Two long beams of a gantry frame are held parallel by a cross tube at either end. We need the piece that joins the tube to a beam's end.

The beam ends in a flat plate, usable over 207 mm across and 288 mm up, and the tube's axis lies 152 mm above its lower edge. It has four tapped M12 holes, 120 mm apart across and 210 mm apart in height, centred on the tube. The tube is 102 mm square and runs horizontally across the joint. The columns are set up on site, so the beams may stand as much as 12 mm nearer or farther apart than drawn, and the joint has to accept that without force. In a hard stop it carries 2.7 kN along the tube. Indoors, painted; 80 a year.

The beams' spacing is only known on site, so the holes are level slots, 46 x 14 mm. An M12 screw can sit 16 mm either side of the middle, which covers the 12 mm asked.

Slots hold by friction along their length. Even at a modest 20 kN a screw, four screws at 0.12 hold 9.6 kN against 2.7 kN.

The plate is 200 x 270 mm, inside the beam's flat as drawn, with 17 mm of steel beyond the slots' ends. If one joint takes up all 12 mm, the plate's edge stands about 8 mm past the flat; that does no harm, as the screws and their washers still clamp over it. The screw rows lie 54 mm from the tube's edge, which leaves room for washer, head and key. I cut it by laser from 12.7 mm S235, slots included, so it needs no drilling, and weld it to the tube. The corners are rounded to 15 mm.

The part in OpenSCAD (millimetres):

```openscad
// Tie flange.

$fn = 96;

eps = 0.01;

T13 = 12.7;

function pair(size, middle = 0) = [middle - size, middle + size];

function grid(xs, ys) = [for (x = xs, y = ys) [x, y]];

TIE_FLANGE_W = 200;
TIE_FLANGE_H = 270;
TIE_FLANGE_R = 15;
TIE_SLOT_L = 46;
TIE_SLOT_W = 14;
TIE_SCREWS = grid(pair(60), pair(105));

module rounded_rectangle(w, h, r) {
    offset(r = r)
        square([w - 2 * r, h - 2 * r], center = true);
}

module slot(l, w) {
    hull()
        for (x = pair((l - w) / 2))
            translate([x, 0])
                circle(d = w);
}

module flange() {
    difference() {
        linear_extrude(height = T13)
            rounded_rectangle(TIE_FLANGE_W, TIE_FLANGE_H, TIE_FLANGE_R);
        for (p = TIE_SCREWS)
            translate([p[0], p[1], -eps])
                linear_extrude(height = T13 + 2 * eps)
                    slot(TIE_SLOT_L, TIE_SLOT_W);
    }
}

flange();
```
